Turned by a handwheel, this shaft tilts a welding positioner's head and must hold it at 50 N m when the hand lets go. It meshes, 86.2 mm from the tilt axis, with a hardened sector of module 2 and 20 degrees pressure angle, whose 72-tooth pitch circle is 144.4 mm and whose teeth slope 4.1 degrees, right-hand. From the middle of the mesh, flanged bronze bushes of 18 mm bore have their thrust faces 35 mm to each side and end at 58 mm, shims of 18 × 25 mm and 0.3 to 0.7 mm thick go against them, and the wheel's 18 mm hub, bored 14 mm for a 5 mm key, begins at 104 mm on the rear side. The handle is at 55 mm radius and may see 150 N, which puts about 2.3 kN along the shaft; it runs greased and open to dust, and 600 are made a year.

Holding without a brake calls for a low lead angle. A single-start thread of 28 mm pitch diameter has 4.1 degrees, which locks with friction above about 0.07 and matches the sector's slope.

The shaft is turned from C45 in one piece, 179.5 mm long, and the thread is cut on the lathe. The thread is 32 mm outside and 23 mm at its root. The collars beside it are 22.5 mm, just under the root, so the tool runs out freely. The collars' outer faces bear on the shims and leave 0.05 mm of end play with 0.5 mm shims.

The worm is induction hardened, because the same few threads rub at every turn. The journals are then ground to 17.92 mm. The rear one runs on to the handwheel's shoulder, where a 13.97 mm seat has a keyway 3 mm deep and an M5 thread in its end to hold the wheel. Each journal has a groove 2 mm wide and 0.3 mm deep against its collar, where the grinding wheel runs out. Without it, grinding would leave a small radius in the corner, and the shims, with only 0.04 mm of room round the journal, would ride on it instead of lying flat. The groove's own corner is turned to a radius of 0.2 mm at most, which stays below the shims' bore.

CAD program (build123d, mm):

```python
"""Worm shaft. The worm's middle is at z = 0, where its groove faces -y."""

from math import atan, cos, degrees, pi, radians, tan
from build123d import *

PITCH = {3: 0.5, 4: 0.7, 5: 0.8, 6: 1.0, 8: 1.25}
RUN_FIT = 0.08
PILOT_FIT = 0.03
MODULE = 2
PRESSURE_ANGLE = 20
SECTOR_TEETH = 72
WORM_PITCH_D = 28
WORM_BACKLASH = 0.08
LEAD_ANGLE = round(degrees(atan(MODULE / WORM_PITCH_D)), 1)
SECTOR_PITCH_D = SECTOR_TEETH * MODULE / cos(radians(LEAD_ANGLE))
WORM_LEAD = pi * SECTOR_PITCH_D / SECTOR_TEETH
WORM_D, WORM_ROOT, WORM_L, WORM_COLLAR = WORM_PITCH_D + 2 * MODULE, WORM_PITCH_D - 2.5 * MODULE, 44, 22.5
WORM_JOURNAL = 18
WORM_BUSH_T = 3
BLOCK_T = 20
BLOCK_GAP = 76
SHIM_T = 0.5
WORM_END_PLAY = 0.05
# A groove 0.3 deep at each collar, where the grinding wheel runs out; its corner radius is 0.2 at most, so the shims lie flat
WORM_RELIEF_W = 2
WORM_RELIEF_D = WORM_JOURNAL - RUN_FIT - 2 * 0.3
WHEEL_BORE = 14
WHEEL_Z = 104
WHEEL_HUB_L = 18
WHEEL_KEY = 5
WHEEL_KEY_L = 14
WHEEL_KEY_DEPTH = 3
WHEEL_TAP = 12
WORM_END, WHEEL_KEY_Z = WHEEL_Z + WHEEL_HUB_L - 0.5, WHEEL_Z + 8.5
WORM_THRUST, WORM_FRONT = BLOCK_GAP / 2 - WORM_BUSH_T - SHIM_T - WORM_END_PLAY / 2, -BLOCK_GAP / 2 - BLOCK_T
WORM_SHAFT = [(0, WORM_FRONT), (WORM_JOURNAL - RUN_FIT, WORM_FRONT, 1), (WORM_JOURNAL - RUN_FIT, -WORM_THRUST - WORM_RELIEF_W), (WORM_RELIEF_D, -WORM_THRUST - WORM_RELIEF_W),
              (WORM_RELIEF_D, -WORM_THRUST), (WORM_COLLAR, -WORM_THRUST, 0.3), (WORM_COLLAR, -WORM_L / 2),
              (WORM_D, -WORM_L / 2, 2.5), (WORM_D, WORM_L / 2, 2.5), (WORM_COLLAR, WORM_L / 2), (WORM_COLLAR, WORM_THRUST, 0.3),
              (WORM_RELIEF_D, WORM_THRUST), (WORM_RELIEF_D, WORM_THRUST + WORM_RELIEF_W), (WORM_JOURNAL - RUN_FIT, WORM_THRUST + WORM_RELIEF_W),
              (WORM_JOURNAL - RUN_FIT, WHEEL_Z, 0.6), (WHEEL_BORE - PILOT_FIT, WHEEL_Z), (WHEEL_BORE - PILOT_FIT, WORM_END, 0.6), (0, WORM_END)]


def corners(outline):
    """A turned outline as (radius, z) points, with its chamfers."""
    plain = [Vector(p[0] / 2, p[1]) for p in outline]
    points = []
    for k, (p, given) in enumerate(zip(plain, outline)):
        size = given[2] if len(given) > 2 else 0
        points += [p + (q - p).normalized() * size for q in (plain[k - 1], plain[(k + 1) % len(plain)])] if size else [p]
    return [(p.X, p.Y) for p in points]


def turned(outline, mode=Mode.ADD):
    with BuildSketch(Plane.XZ) as section:
        Polygon(*corners(outline), align=None)
    revolve(section.sketch, Axis.Z, mode=mode)


def disc(d, start, end, at=((0, 0),), plane=Plane.XY, mode=Mode.ADD):
    with BuildSketch(plane.offset(start)) as circles:
        with Locations(*at):
            Circle(d / 2)
    extrude(circles.sketch, end - start, dir=plane.z_dir, mode=mode)


def holes(d, start, end, at=((0, 0),), plane=Plane.XY):
    disc(d, start, end, at, plane, Mode.SUBTRACT)


def drill_depth(size, thread):
    """How deep the tap drill's full diameter goes in a blind hole."""
    return thread + 3 * PITCH[size]


def tapped(size, thread, face, way, at=((0, 0),), plane=Plane.XY):
    """Blind tapped holes that start at face and run along way (+1 or -1)."""
    holes(size, face, face + way * thread, at, plane)
    holes(size - PITCH[size], face, face + way * drill_depth(size, thread), at, plane)


def worm_groove(d):
    """The width of the worm's groove at the diameter d."""
    return WORM_LEAD / 2 + WORM_BACKLASH + (d - WORM_PITCH_D) * tan(radians(PRESSURE_ANGLE))


flanks = [(d / 2, s * worm_groove(d) / 2) for d, s in ((WORM_ROOT, -1), (WORM_D + 0.6, -1), (WORM_D + 0.6, 1), (WORM_ROOT, 1))]
with BuildPart() as turn:
    with BuildSketch(Plane.XZ):
        Polygon(*flanks, align=None)
    sweep(path=Edge.make_helix(WORM_LEAD, WORM_LEAD, WORM_PITCH_D / 2), is_frenet=True)
with BuildPart() as shaft:
    turned(WORM_SHAFT)
    for k in range(-4, 4):
        add(turn.part.moved(Location((0, 0, k * WORM_LEAD), (0, 0, -90))), mode=Mode.SUBTRACT)
    with BuildSketch(Plane.YZ.offset(WHEEL_BORE / 2 - WHEEL_KEY_DEPTH)):
        with Locations((0, WHEEL_KEY_Z)):
            SlotOverall(WHEEL_KEY_L, WHEEL_KEY, rotation=90)
    extrude(amount=WHEEL_KEY, mode=Mode.SUBTRACT)
    tapped(5, WHEEL_TAP, WORM_END, -1)

result = shaft.part
```
